This piece closes the underside of a vehicle hull between its aluminium nose and tail plates. It sheds water and cools two braking resistors.

Measured from its front edge (x) and the centreline (y):

- The tail plate's edge is at x 2,074; the side plates' inner faces are at y ±477.
- Five cross tubes, 40 wide, stand on it at x 347, 762, 1,074, 1,274 and 1,847, and reach both sides.
- Four axle pads, upright channels 230 wide, stand on it against the sides, centred on the tubes at x 347 and 1,847. Their flanges, 8 thick, reach in to y ±432.
- Water that gets in must leave every bay between the tubes, whichever side the vehicle leans to. The drain valves fit 20 mm holes.
- Two resistors, each 500 W, lie across it at x 62 and 182, held by M5 fixings at y ±175. Nothing may project far below.
- It scrapes over stones and stumps.

Yearly need: 20.

A flat sheet is enough, since the cross tubes do the stiffening. I use 5052 aluminium, 3 mm thick: it welds to the rest of the hull, resists wet mud and spreads the resistors' heat. The blank is 2,074 x 954 and weighs 2.07 x 0.954 x 3 x 2.68 = 16 kg.

The five tubes make six bays, and none drains into the next. Each gets two 20 mm holes at y ±430, close to the sides, so one of them is low when the vehicle leans. That makes twelve.

The rear pair is at x 2,012 because of the axle pads. At x 1,962 their flanges would cover up to 8 mm of each hole, and the valves couldn't seat. Set back 50 mm from there, the holes clear the flanges by 2,002 - 1,962 = 40 mm.

The resistors sit on four studs pressed into 5 mm holes, so no screw heads hang below to catch on stumps. Their heat stays near them: with 20 W/m²K off both faces together, it spreads about √(138 x 0.003 / 20) = 0.14 m past the 180 x 330 that the pair spans. That patch is 0.46 x 0.61 = 0.28 m², and with both at 500 W for long it settles near 1,000 / (20 x 0.28) = 180 K above the air, which burns badly. Even half the power would leave it 90 K above the air, which burns too, so the belly needs a hot-surface sign there, and nobody may reach under it until it has cooled. The laser cuts the whole outline and the drains; the stud holes are reamed afterwards, because a pressed stud needs a true hole. The longest bay is 533 mm of bare sheet, and a hard landing on a stone will dent it there.

The model, in CadQuery:

```python
"""Belly plate. Its front edge is at x = -962 here, so the brief's x is this x plus 962; z = 0 is the underside."""

import cadquery as cq

SHEET = 3
HULL_Y = 480  # half width
WALL_Y = HULL_Y - SHEET
NOSE_X, TAIL_X = -1175, 1325
BELLY_Z, CREASE_Z, DECK_Z = 285, 465, 757
SHOULDER_Z = 660  # the tail slopes up from here to the deck
RAKE = 133  # the chin and the lower tail fall back so far
BELLY_LAP = 80  # nose and tail plates run on so far under the belly
UNDER_Z = DECK_Z - SHEET
TAIL_TOP_X = 1161.5  # the tail plate's upper edge
DRAINS, DRAIN_D = [(x, y) for x in (-850, -410, -45, 212, 600, 1050) for y in (-430, 430)], 20  # a pair in each bay between the floor tubes, clear of the axle pads
DUMP_AT, DUMP_HOLES = [(-900, 0), (-780, 0)], (0, 350)  # on the belly, which cools them
SIDES = (-1, 1)


def corners(dx, dy, at=(0, 0)):
    """A rectangular hole pattern; two holes if one pitch is 0."""
    return sorted({(at[0] + i * dx / 2, at[1] + j * dy / 2) for i in SIDES for j in SIDES})


NOSE_LINE = [(NOSE_X, UNDER_Z), (NOSE_X, CREASE_Z), (NOSE_X + RAKE, BELLY_Z), (NOSE_X + RAKE + BELLY_LAP, BELLY_Z)]
TAIL_LINE = [(TAIL_X - RAKE - BELLY_LAP, BELLY_Z), (TAIL_X - RAKE, BELLY_Z), (TAIL_X, CREASE_Z), (TAIL_X, SHOULDER_Z), (TAIL_TOP_X, UNDER_Z)]
DUMP_STUDS = [p for at in DUMP_AT for p in corners(*DUMP_HOLES, at)]


def make_belly_plate():
    return (
        cq.Workplane("XY")
        .moveTo(NOSE_LINE[-1][0], 0)
        .rect(TAIL_LINE[0][0] - NOSE_LINE[-1][0], 2 * WALL_Y, centered=(False, True))
        .pushPoints(DRAINS)
        .circle(DRAIN_D / 2)
        .pushPoints(DUMP_STUDS)
        .circle(5 / 2)
        .extrude(SHEET)
    )


result = make_belly_plate()
```
